- Outer shell, spill-proof bowl and drive support of a bench centrifuge; 10,000 a year.
- Datum: rotor axis, z up from bench, front −y; mm.
- 2.9 tapping screws, seats z 36: base (±41,−51), (±41,45); latch frame (±20,−61); circuit board (30,±33), (60,±25); switch holder (−61,−22.9), (−51.7,−16.9).
- Motor hangs from three rubber mounts: seats z 53.5, radius 26.5, first at rear. Its Ø20 hub rises through the bowl.
- Tubes sweep from r 32.5, z 86.5 to r 60, z 59.
- Lid rim: r 82, z 54.5, rising 19 at front. Hinge pin Ø4 at y 88, z 64.5; knuckles within x ±25.2. Lid spring's lower leg, Ø1.2: underside z 60.9, x −8.8, bears from y 79 to 85.5.
- Latch hook 9 wide at y −82; plunger Ø2.5 at (−67.9,−44.1).
- Front: button 23 x 6 at z 55.5; knob neck Ø26.8 at z 30.5; touch pads 14 x 12 at x ±33.
- Rear, z 23: switch cut-out 19.2 x 13 at x −13; M12 socket at x 13.
- Wiped with ethanol.

The shell has to keep spills off the drive and hold almost every neighbour in place. I make wall, bowl and tower as one ABS injection moulding, since any joint in the bowl could leak. Walls are 2 mm with at least 1 degree of draft, and 1 mm radii blend the knob's boss and the hinge block into the wall.

The tower, 38.5 mm in radius near its top, fits inside the cone that the tubes sweep. Its top slopes outward at 3 degrees, about 1 mm from the lip to the rounded edge, and this lip surrounds the 25 mm hub hole. A second low wall keeps drips on the ledge out of the hook's slot.

The screw bosses under the bowl end at z 36 and take one length of screw. Three posts inside the tower reach down through the rubber mounts, which washers screwed to the posts' ends hold. Front and rear slides form the knob's boss and the rear panel's openings, and a slide from each side forms the holes in the hinge cheeks. The hinge cheeks are 3.8 mm thick with 3.98 mm holes, which grip a 4 mm pin.

The model, in CadQuery:

```python
"""Housing."""

import math
import cadquery as cq

NOSE = [1, 0.76, 0.49, 0.27, 0.11, 0.03, 0, 0, 0, 0, 0, 0, 0]
WAVE = [19, 14, 7.7, 3.5, 1.2, 0.2, 0, 0, 0.1, 0.7, 3, 4.5, 4.5]
WALL, DRAFT = 2, 1
HEM_Z, SEAM_Z, RIM_Z = 5.5, 54.5, 80
HEM = (88.7, HEM_Z, 9, 0)
CREASE = (85.2, 51.2, 3.7, 1)
SEAM = (82.5, SEAM_Z, 3.8, 1)
LEDGE = (72.5, SEAM_Z, -1, 0.4)
COLLAR_R, COLLAR_FOOT_R, COLLAR_FOOT_Z, RIM_R = 76.5, 77.9, 50, 1.2
CORNER_R = WALL / 2  # blends the knob's boss into the wall; the same in the other corners between walls
BOWL_R, BOWL_FOOT_R, BOWL_Z = 70.8, 69, 48
TOWER_R, TOWER_Z = 38.5, 70
TOWER_RISE, TOWER_HOLE, LIP_Z = 2, 25, 73.5  # the top sheds spills, and a lip keeps them out of the hole
BLOCK_W, BLOCK_Y, BLOCK_Z = 62, 94.2, 59.5  # hinge block: width and rear face at its foot, and height of its top
BOSS_Z, BOSS_D, PILOT = 36, 6.2, 2.3  # screw bosses under the bowl
BASE_SCREWS = [(-41, -51), (41, -51), (-41, 45), (41, 45)]
FRAME_SCREWS = [(-20, -61), (20, -61)]
ROCKER_AT, SOCKET_AT, VENT_Z = (-13, 23), (13, 23), 45  # x and z on the rear panel
PAD_AT = (33.3, -82, 30)
PAD_TURN = 27
PAD_LEAN = 7
PAD_SIZE = (14, 12, 0.3)
HINGE_Y = 88
HINGE_Z = 64.5
PIN_D = 4
CHEEK_HOLE = PIN_D - 0.02
CHEEK_X = 27.3
CHEEK_T = 3.8
KNUCKLE_R = 4.1
COIL_WIRE = 1.2
COIL_R = 3
COIL_PITCH = 1.3
COIL_TURNS = 13.5
COIL_LEG = 9
COIL_L, LEG_SEAT = COIL_PITCH * COIL_TURNS, 6.5  # so much of each leg lies on its seat
NOTCH_Z = HINGE_Z + COIL_R + COIL_WIRE / 2
CATCH_Y = -82.4
CATCH_Z = 73.6
BUTTON_Y = -85
BUTTON_Z = 55.5
BUTTON_W = 23
BUTTON_H = 6
BUTTON_L = 9.3
BUTTON_ARCH = 1
EAR_T = 1.2
HOOK_W = 9
BUND_Z = 71
PLUNGER_R, PLUNGER_TURN, PLUNGER_D, PLUNGER_TOP, PLUNGER_LIFT = 81, -57, 2.5, 56, 3.5
BAR_T = 3
BAR_Z = (37, 47.5)
CAM_Y = 4.2
SWITCH_Y = 18.4
SWITCH_Z = 35
HOLDER_OUT = 10.8
HOLDER_SCREWS = (1, -10)
KNOB_Y = -80.6
KNOB_Z = 30.5
KNOB_D = 31.6
KNOB_BORE = 27.2
KNOB_SEAM = 21.7
KNOB_GAP = 0.4
MAIN_X = 46
MAIN_SCREWS = [(-16, -33), (-16, 33), (14, -25), (14, 25)]
MOUNT_R = 26.5
POST_D = 6.2
POST_Z = 53.5
MICRO_T = 6.4  # case thickness
ROCKER_CUT_L = 19.2  # cut-out length
ROCKER_CUT_W = 13  # cut-out width
LOW = (True, True, False)


def tan(degrees):
    return math.tan(math.radians(degrees))


def polar(radius, degrees):
    return radius * math.cos(math.radians(degrees)), radius * math.sin(math.radians(degrees))


def outline(radius, z, nose=0, wave=0):
    """The egg-shaped plan at one height, lifted by a share of the wave."""
    steps = [abs(k - 12) for k in range(24)]
    points = [cq.Vector(*polar(radius + nose * NOSE[s], 90 + 15 * k), z + wave * WAVE[s]) for k, s in enumerate(steps)]
    return cq.Wire.assembleEdges([cq.Edge.makeSpline(points, periodic=True, parameters=list(range(25)))])


def ruled(*outlines):
    return cq.Workplane(obj=cq.Solid.makeLoft([outline(*o) for o in outlines], True))


def turned(*corners):
    """A solid of revolution about z through (radius, z) corners; a third number rounds that corner."""
    profile = cq.Sketch().polygon([c[:2] for c in corners] + [corners[0][:2]])
    for r, z, radius in (c for c in corners if len(c) == 3):
        profile = profile.reset().vertices(cq.selectors.NearestToPointSelector((r, z))).fillet(radius)
    return cq.Workplane("XZ").placeSketch(profile).revolve(360, (0, 0, 0), (0, 1, 0))


def post(d, z0, z1, draft=0.5):
    """A round post or core pin, d across at z0, that narrows toward z1."""
    r = d / 2
    return turned((0, z0), (r, z0), (r - abs(z1 - z0) * tan(draft), z1), (0, z1))


def rib(w, t, z0, z1, draft=0.5):
    """A rectangular rib, w by t at z0, that narrows toward z1."""
    less = 2 * abs(z1 - z0) * tan(draft)
    return (
        cq.Workplane(origin=(0, 0, z0))
        .rect(w, t)
        .workplane(offset=z1 - z0)
        .rect(w - less, t - less)
        .loft(ruled=True)
    )


def placed(part, *places):
    """Copies of a part, each at a point or a location."""
    places = [p if isinstance(p, cq.Location) else cq.Location(cq.Vector(*p)) for p in places]
    return cq.Workplane(obj=cq.Compound.makeCompound([part.val().moved(p) for p in places]))


def facing(y, z, x=0):
    """A place whose z points to the front and whose y points up."""
    return cq.Plane.named("XZ", (x, y, z)).location


def on_wall(side):
    """The seat of a touch pad; its z points into the housing."""
    x, y, z = PAD_AT
    return (
        cq.Location((side * x, y, z))
        * cq.Location((0, 0, 0), (0, 0, 1), side * PAD_TURN)
        * cq.Location((0, 0, 0), (1, 0, 0), -90 - PAD_LEAN)
    )


PLUNGER = cq.Location((0, 0, 0), (0, 0, 1), PLUNGER_TURN) * cq.Location((0, -PLUNGER_R, 0))
SWITCH = PLUNGER * cq.Plane((-MICRO_T / 2, SWITCH_Y, SWITCH_Z), (0, 0, 1), (1, 0, 0)).location  # upright, its roller toward the plunger
HOLDER_BOSSES = [(SWITCH * cq.Location((0, y, -HOLDER_OUT))).toTuple()[0][:2] for y in HOLDER_SCREWS]
MOUNTS = [polar(MOUNT_R, 90 + 120 * k) for k in range(3)]
BOARD_SCREWS = [(MAIN_X + x, -y) for x, y in MAIN_SCREWS]


def housing_form(inset):
    """The housing as a solid, less a skin of that thickness."""
    hem_r, hem_z, *hem = HEM
    # hinge block and rear panel
    block = (
        cq.Workplane(origin=(0, BLOCK_Y - inset - 20, HEM_Z - inset))
        .placeSketch(cq.Sketch().rect(BLOCK_W - 2 * inset, 40).vertices().fillet(4 - inset))
        .extrude(BLOCK_Z - HEM_Z, taper=DRAFT)
    )
    if inset:
        block = block.faces(">Z").edges().fillet(CORNER_R)
    form = ruled(
        (hem_r - 0.93 * inset, hem_z - inset, *hem),
        (CREASE[0] - inset, CREASE[1] - 0.4 * inset, *CREASE[2:]),
        (SEAM[0] - 0.45 * inset, SEAM_Z - 1.2 * inset, *SEAM[2:]),
        (LEDGE[0], SEAM_Z - 1.2 * inset, *LEDGE[2:]),
        (60, TOWER_Z),
    )
    collar = turned((0, COLLAR_FOOT_Z), (COLLAR_FOOT_R - inset, COLLAR_FOOT_Z), (COLLAR_R - inset, RIM_Z - inset), (0, RIM_Z - inset))
    form = (
        form.union(collar)
        .faces("%CONE")
        .edges("not (%CIRCLE or %LINE)")  # where the collar meets the ledge
        .fillet(CORNER_R + inset)
        .union(block)
    )
    if not inset:  # where the block meets the wall and the collar
        form = (
            form.edges(cq.selectors.BoxSelector((-32, 70, 5), (32, 86, 60)))
            .filter(lambda e: e.Length() > 40)
            .fillet(CORNER_R)
        )
    bowl = turned(
        (0, RIM_Z + 1),
        (BOWL_R + inset, RIM_Z + 1),
        (BOWL_FOOT_R + inset, BOWL_Z - inset, 13 + inset),
        (TOWER_R + 2 - inset, BOWL_Z - inset, 5 + inset),
        (TOWER_R - inset, TOWER_Z - inset, 6 - inset),
        (0, TOWER_Z + TOWER_RISE - inset),
    )
    return form.cut(bowl)


def button_outline(plane, more=0):
    """The arched outline of the release button."""
    half, a = (BUTTON_W - BUTTON_H) / 2, BUTTON_ARCH / 2
    r = BUTTON_H / 2 + more
    bend = (half**2 + BUTTON_ARCH**2) / (2 * BUTTON_ARCH)  # radius of the arch
    x, y = r * half / bend, r * (1 - BUTTON_ARCH / bend)
    return (
        plane.moveTo(-half - x, y - a)
        .threePointArc((0, a + r), (half + x, y - a))
        .threePointArc((half + y, -a - x), (half - x, -a - y))
        .threePointArc((0, a - r), (x - half, -a - y))
        .threePointArc((-half - y, -a - x), (-half - x, y - a))
        .close()
    )


def front_openings():
    """The knob's bore and the button's hole."""
    bore = placed(post(KNOB_BORE + 0.2, KNOB_SEAM + 10, 6), facing(KNOB_Y, KNOB_Z))
    plane = cq.Workplane("XZ", origin=(0, BUTTON_Y - EAR_T - 0.2, BUTTON_Z))
    return bore.union(button_outline(plane, 0.25).extrude(BUTTON_L))


def rear_openings():
    """Cut-outs for the rocker switch (19.2 x 13, and 0.2 longer for this wall), the DC socket (M12 with flats) and the vents."""
    flats = cq.Workplane("XZ", origin=(SOCKET_AT[0], BLOCK_Y - 4, SOCKET_AT[1])).rect(13, 11.2).extrude(-6)
    return (
        cq.Workplane("XZ", origin=(0, BLOCK_Y - 4, 0))
        .pushPoints([SOCKET_AT])
        .circle(6.1)
        .extrude(-6)
        .intersect(flats)
        .pushPoints([ROCKER_AT])
        .rect(ROCKER_CUT_L + 0.2, ROCKER_CUT_W)
        .extrude(-6)
        .pushPoints([(6 * k - 21, VENT_Z) for k in range(8)])
        .slot2D(16, 2.5, 90)
        .extrude(-6)
    )


def ledge_openings():
    """The hook's slot and the plunger's hole."""
    slot = placed(rib(HOOK_W + 1.3, 7.7, CATCH_Z + 1, BLOCK_Z + 1), (0, CATCH_Y + 1.6))
    hole = cq.Workplane(origin=(0, 0, PLUNGER_TOP + 1)).circle(PLUNGER_D / 2 + 0.15).extrude(-5)
    return slot.union(placed(hole, PLUNGER))


def make_housing():
    bosses = BASE_SCREWS + FRAME_SCREWS + BOARD_SCREWS + HOLDER_BOSSES

    # what stands inside the shell
    ear_stop = cq.Workplane(origin=(0, 0, BUTTON_Z - 5)).box(1.2, 6, 14, centered=LOW)
    plunger_stop = rib(BAR_T + 1, 1.2, PLUNGER_TOP, BAR_Z[1] + PLUNGER_LIFT)
    land = cq.Workplane(origin=(0, -14, -1.8)).box(PAD_SIZE[0] + 2, 44, 1.8, centered=LOW)
    inside = (
        placed(post(BOSS_D + 0.3, BOSS_Z + 22, BOSS_Z), *bosses)
        .union(placed(post(POST_D, TOWER_Z - 0.5, POST_Z), *MOUNTS))
        # stops for the button's ears
        .union(placed(ear_stop, *[(side * (BUTTON_W / 2 + 1.7), BUTTON_Y - EAR_T - 3) for side in (-1, 1)]))
        # stop for the plunger
        .union(placed(plunger_stop, PLUNGER * cq.Location((0, CAM_Y - 1.1, 0))))
        # flat lands for the touch pads
        .union(placed(land, on_wall(-1), on_wall(1)))
    )

    cheek = (
        rib(CHEEK_T, 2 * KNUCKLE_R + 1, BLOCK_Z - 1, HINGE_Z + KNUCKLE_R + 0.3)
        .edges("|X and >Z")
        .fillet(KNUCKLE_R)
    )

    housing = (
        housing_form(0)
        .faces(">Z")
        .edges()
        .fillet(RIM_R)
        .union(placed(post(KNOB_D + 1.8, 5, KNOB_SEAM - KNOB_GAP / 2, 3), facing(KNOB_Y, KNOB_Z)))
        .edges(cq.selectors.BoxSelector((-20, -100, 10), (20, -80, 50)))
        .filter(lambda e: e.geomType() != "LINE")  # where the knob's boss meets the wall
        .fillet(CORNER_R)
        .union(placed(cheek, (-CHEEK_X, HINGE_Y), (CHEEK_X, HINGE_Y)))
        # seat for the lid spring's lower leg
        .union(placed(rib(3, LEG_SEAT + 3, BLOCK_Z, 2 * HINGE_Z - NOTCH_Z), (0.5 - COIL_L / 2, HINGE_Y - COIL_LEG + LEG_SEAT / 2 - 1.5)))
        # a bund keeps drips on the ledge out of the hook's slot
        .union(placed(rib(HOOK_W + 4.2, 8, BLOCK_Z + 5, BUND_Z), (0, CATCH_Y + 2.2)))
        .union(post(TOWER_HOLE + 2 * WALL, TOWER_Z, LIP_Z, 3))
        .cut(housing_form(WALL).cut(inside))
        .cut(front_openings())
        .cut(rear_openings())
        .cut(ledge_openings())
        .cut(post(TOWER_HOLE + 0.2, TOWER_Z - WALL, LIP_Z + 1))
    )

    pin = cq.Workplane("YZ", origin=(-BLOCK_W / 2, HINGE_Y, HINGE_Z)).circle(CHEEK_HOLE / 2).extrude(BLOCK_W)
    boss_pilots = cq.Workplane(origin=(0, 0, BOSS_Z)).pushPoints(bosses).circle(PILOT / 2).extrude(10.2)
    mount_pilots = cq.Workplane(origin=(0, 0, POST_Z)).pushPoints(MOUNTS).circle(PILOT / 2).extrude(10.2)
    return housing.cut(pin).cut(boss_pilots).cut(mount_pilots)


result = make_housing()
```
